- Stands inside a sheet-steel hand pendant and holds up its lid.
- Datum: inner face of the case's floor, to which the pillar is welded.
- The lid's inner face lies 67 mm above the datum; the lid is 1.5 mm thick.
- An M4 × 8 screw comes down through the lid into the pillar.
- Room: 12 mm in diameter, between the case's end, a cable gland and the contact blocks.
- Load: a gloved thumb on the buttons, and drops on the floor.
- Dry inside. 80 a year.

The pillar is a 67 mm length of 8 mm round bar, so the lid rests on its upper end. Mild steel S235 welds to the sheet floor without preparation.

Eight millimetres stays inside the 12 mm of room and leaves 2 mm of wall round an M4 thread. The screw reaches 8 - 1.5 = 6.5 mm into the pillar, so I tap it 9 mm deep and the screw can't bottom before it clamps.

It is faced to length on the lathe, because both pillars must be equally long or the lid rocks. Both ends get a 0.5 mm chamfer. Only the upper end is tapped.

CAD program (build123d, mm):

```python
"""Pendant pillar."""

import math
from build123d import *

SHEET_T = 1.5
PENDANT_H = 70
COARSE = {3: 0.5, 4: 0.7, 5: 0.8, 6: 1, 8: 1.25, 10: 1.5, 12: 1.75, 16: 2, 20: 2.5, 30: 3.5}
DOWN = (Align.CENTER, Align.CENTER, Align.MAX)


def tan(a):
    return math.tan(math.radians(a))


def tapped(d, depth):
    """A blind thread at the current places, with the tap drill three pitches deeper."""
    core, drilled = d - COARSE[d], depth + 3 * COARSE[d]
    Cylinder(d / 2, depth, align=DOWN, mode=Mode.SUBTRACT)
    Cylinder(core / 2, drilled, align=DOWN, mode=Mode.SUBTRACT)
    with Locations((0, 0, -drilled)):
        Cone(0, core / 2, core / 2 / tan(59), align=DOWN, mode=Mode.SUBTRACT)


def steps(z, *lands, edge=0.5, inside=False):
    """The outline (r, z) of a turned face from z up through lands (diameter, z of its end), with the standing edges chamfered."""
    way = 1 if inside else -1
    radii = [None, *(d / 2 for d, _ in lands), None]
    points = []
    for k, (d, end) in enumerate(lands, 1):
        r = d / 2
        low, high = (other is None or way * (other - r) > edge for other in (radii[k - 1], radii[k + 1]))
        points += [(r + way * edge, z), (r, z + edge)] if low else [(r, z)]
        points += [(r, end - edge), (r + way * edge, end)] if high else [(r, end)]
        z = end
    return points


def section(outside, inside=None):
    """Half the section of a turned piece."""
    inside = inside or [(0, outside[0][1]), (0, outside[-1][1])]
    with BuildSketch(Plane.XZ) as half:
        Polygon(*outside, *inside[::-1], align=None)
    return half.sketch


PILLAR_ROD, PILLAR_L, PILLAR_TAP = 8, PENDANT_H - 2 * SHEET_T, 9
PILLAR = steps(0, (PILLAR_ROD, PILLAR_L))

with BuildPart() as pillar:
    revolve(section(PILLAR), Axis.Z)
    with Locations((0, 0, PILLAR_L)):
        tapped(4, PILLAR_TAP)

result = pillar.part
```
